- A worm gear at the back of a manipulator's tool is open to the rear and from below. Fingers and dirt must be kept out, and the grease in.
- Datum: the roll axis, and the rear edges of the gearbox's two side plates. The sides are 98 mm apart over their outer faces, and reach from 75 mm above the axis to 66 mm below. Their lower rear corners are rounded to 3 mm.
- Fixing points: two M5 threads in the top plate's rear edge, 25 mm to each side and 70 mm above the axis; one M5 thread in the lower edge of the front wall, on the centre line, 45 mm ahead of the datum.
- A hollow spindle, 30 mm across, ends 0.75 mm ahead of the datum. Three 4 mm air tubes come out of it to the rear and turn with it. Their other ends sit in push-in ports at the tool's side.
- No load but knocks. It comes off for greasing. 200 a year.

Two open sides meet at one edge, so an L of sheet closes both with a single bend. The side plates already shut the ends, and the cover needs no flanges of its own. I cut it from 1.5 mm DC01, 98 mm wide to finish level with the box, bend it at 1.5 mm inside radius and paint it.

The back is 142.5 mm high and the floor runs 53.5 mm forward, past the front wall's edge and its screw. Three 5.5 mm holes take the M5 screws: two through the back, one up through the floor. Pulling in two directions, they keep the sheet tight on both faces.

The spindle ends only 0.75 mm from the sheet, so a dent beside a smaller hole would rub on it. A 32 mm hole on the roll axis clears its 30 mm end by 1 mm all round, and lets the tubes turn freely. The hole is closed, so the cover comes off only once the tubes are out of their push-in ports: set the load down, shut off and vent the air, and mark the three tubes before pulling them, so that none goes back crossed.

CAD program (OpenSCAD, mm):

```openscad
/*
Gear cover. Shuts the worm's room from behind and below; the gripper's tubes pass through it.

The outside of its back lies on z = 0 and the outside of its floor on y = 0; z points forward and y up.
The roll axis is at y = 67.5, and the side plates' rear edges are at z = 1.5.
*/

$fn = 96;
eps = 1;

CLEAR_5 = 5.5;  // clearance hole for M5: ISO 273 medium
FACING = 3;  // comes off a frame's bolted faces, spot faces, register and pivot holes after welding
PLATE = 20;  // base plate and every large flange
WRIST_GAP = 3;
TOOL_FLANGE_T = 15 - FACING;
BEAM = 50;
BEAM_Z = -WRIST_GAP - PLATE - TOOL_FLANGE_T - BEAM / 2;
BOX_FROM = 430;
BOX_INSIDE = 82;
BOX_T = 10;
BOX_SIDE_T = 8;
BOX_BELOW = 66;
BULKHEAD_X = 470;
BOX_TOP = BEAM_Z - BEAM / 2;
ROLL_Z = -160;
GEAR_COVER_HOLE = 32;
GEAR_COVER_PITCH = 50;
SHEET = 1.5;
SHEET_BEND = 1.5;

BOX_ABOVE = BOX_TOP - ROLL_Z;
BOX_HALF = BOX_INSIDE / 2 + BOX_SIDE_T;
GEAR_COVER_HEIGHT = BOX_ABOVE + BOX_BELOW + SHEET;
GEAR_COVER_FLOOR = BULKHEAD_X + BOX_T - BOX_FROM + SHEET + 2;

// Points of the bend at radius r, between two angles about its centre.
function bend(r, from, to) = [
    for (i = [0 : $fn / 4])
        let (a = from + (to - from) * i / ($fn / 4))
        [SHEET + SHEET_BEND + r * cos(a), SHEET + SHEET_BEND + r * sin(a)]
];

// The bent sheet seen from the side: x is up, y is forward.
module profile() {
    polygon(concat(
        [[GEAR_COVER_HEIGHT, 0], [GEAR_COVER_HEIGHT, SHEET]],
        bend(SHEET_BEND, 270, 180),
        [[SHEET, GEAR_COVER_FLOOR], [0, GEAR_COVER_FLOOR]],
        bend(SHEET_BEND + SHEET, 180, 270)
    ));
}

// A hole through the sheet, from its outside at z = 0 upwards.
module hole(d) {
    translate([0, 0, -eps])
        cylinder(d = d, h = SHEET + 2 * eps);
}

module cover() {
    difference() {
        rotate([90, 0, 90])
            linear_extrude(height = 2 * BOX_HALF, center = true)
                profile();

        // screws into the box's top and the bulkhead
        for (side = [-1, 1])
            translate([side * GEAR_COVER_PITCH / 2, GEAR_COVER_HEIGHT - BOX_T / 2, 0])
                hole(CLEAR_5);
        translate([0, 0, BULKHEAD_X + BOX_T / 2 - BOX_FROM + SHEET])
            rotate([-90, 0, 0])
                hole(CLEAR_5);

        // the tubes' hole, on the roll axis
        translate([0, BOX_BELOW + SHEET, 0])
            hole(GEAR_COVER_HOLE);
    }
}

cover();
```
